Drone arms plug into the body by hand. This piece ends the arms whose rotors turn anticlockwise. x runs out along the arm from the body's seat face.
- Socket: 28 H8 bore, 51 deep; flat seat face 36 across at x = 0.
- A 4 mm pin stands in the bore's top at x = -29, its end 11.3 from the axis. Clockwise sockets have a 5 mm pin at x = -40.5 instead and must refuse this arm at least 10 mm short.
- Connector: 22 diameter, from x = -41 to -25, put in from the tip; the mating half's nose, 21.4, follows it in. It must not turn or shift; its underside has a pocket for a set screw at x = -33, 3.1 across and 1.5 deep.
- Arm tube: 28 outside, starts at x = 6.5. Leads, two of 4 mm and one of 2.5 mm, need a 15 mm way; they may part round a pin.
- A locking sleeve, M38 x 1.5 inside, passes over the piece from the tube's side; its lip, 32.3 bore, presses inward at x = 5.
- Load: 100 N across the arm at x = 322. Rain. 720 a year.

The piece is a set of coaxial seats, so it is turned, then slotted and drilled. I choose 7075-T6 because the spigot slides in a metal bore at every fitting, and the harder alloy wears less.

The spigot is 50 mm long and 27.96 in diameter. Between x = -45 and -15 it is relieved to 27.4, so it bears on two lands and can't wedge on its way in. An O-ring groove near the seat keeps rain out; there the section is 25.6 outside and 20 inside, and 32 N m gives 31 MPa.

The 4.08 mm slot passes its own pin with 0.5 mm left at the end. A 5 mm pin can't enter and stops the arm about 11 mm short.

The 36 mm flange just passes the sleeve's thread, whose minor diameter is 36.4. Behind it a 32 mm barrel takes 38.5 mm of tube with 0.1 mm for epoxy, and a 3 mm cross pin backs the bond. The pin crosses the middle of the leads' 15 mm way and leaves 6 mm on either side, enough for the 4 mm leads; it goes in before they do. An M3 set screw at x = -33 holds the connector.

CAD program (CadQuery, mm):

```python
"""Arm plug CCW."""

import cadquery as cq

BOND = 0.1  # room for epoxy in a bonded seat
TUBE_D = 28
TUBE_START = 6.5
SPIGOT_D, SPIGOT_L, SPIGOT_PLAY = 28, 50, 0.04  # H8/f7; the key enters its slot before the contacts meet
SPIGOT_RELIEF, SPIGOT_RELIEF_XS = 0.3, (-45, -15)  # it bears on two lands only, so it cannot wedge on its way in
CONNECTOR_D, CONNECTOR_L, CABLE_BORE = 22, 16, 20
CONNECTOR_X = -41
ARM_SET_X = -33
KEY_CCW = (4, -29)
KEY_PLAY = 0.08
SEAL_X = -6
SEAL_ROOT = 25.6
SEAL_W = 2
FLANGE_D, FLANGE_T = 36, 5
BARREL_D, BARREL_END, SEAM_X, SEAM_W, SEAM_DEPTH = 32, 45, 27, 0.8, 0.4
CROSS_PIN_D, CROSS_PIN_X = 3, 20


def turned(points):
    """A solid of revolution from its half section, as (radius, place along the axis)."""
    return cq.Workplane("XZ").polyline([(x, r) for r, x in points]).close().revolve(360, (0, 0, 0), (1, 0, 0))


def step_in(radius, start, end, root):
    """A groove in a turned profile."""
    return [(radius, start), (root, start), (root, end), (radius, end)]


def plug_profile():
    """The plug's outside from the spigot's tip on, as (radius, x), without its grooves."""
    spigot = (SPIGOT_D - SPIGOT_PLAY) / 2
    return [(spigot - 0.8, -SPIGOT_L), (spigot, 1.5 - SPIGOT_L), (spigot, 0), (FLANGE_D / 2, 0), (FLANGE_D / 2, FLANGE_T), (BARREL_D / 2, FLANGE_T), (BARREL_D / 2, BARREL_END - 0.6), (BARREL_D / 2 - 0.6, BARREL_END)]


def plug_grooves():
    """The spigot's relief, the O-ring's groove and the seam round the barrel: from, to, root diameter."""
    return [(*SPIGOT_RELIEF_XS, SPIGOT_D - 2 * SPIGOT_RELIEF), (SEAL_X - SEAL_W / 2, SEAL_X + SEAL_W / 2, SEAL_ROOT), (SEAM_X, SEAM_X + SEAM_W, BARREL_D - 2 * SEAM_DEPTH)]


def plug_bore():
    connector, tube = CONNECTOR_D / 2, (TUBE_D + BOND) / 2
    return [(connector + 0.4, -SPIGOT_L), (connector, 0.4 - SPIGOT_L), (connector, CONNECTOR_X + CONNECTOR_L), (CABLE_BORE / 2, CONNECTOR_X + CONNECTOR_L),
            (CABLE_BORE / 2, TUBE_START), (tube, TUBE_START), (tube, BARREL_END - 0.4), (tube + 0.4, BARREL_END)]


key = KEY_CCW

d, x = key
plug = turned(plug_profile() + plug_bore()[::-1])
for start, end, root in plug_grooves():
    plug = plug.cut(turned(step_in(FLANGE_D / 2, start, end, root / 2)))

# the slot that the socket's key enters
slot_w = d + KEY_PLAY
slot = cq.Workplane("XY").center(-SPIGOT_L, 0).slot2D(2 * (SPIGOT_L + x + 0.5) + slot_w, slot_w).extrude(SPIGOT_D)
cross_pin = cq.Workplane("XY").center(CROSS_PIN_X, 0).circle(CROSS_PIN_D / 2).extrude(BARREL_D, both=True)
arm_set = cq.Workplane("XY").center(ARM_SET_X, 0).circle(1.5).extrude(-SPIGOT_D)

result = plug.cut(slot).cut(cross_pin).cut(arm_set)
```
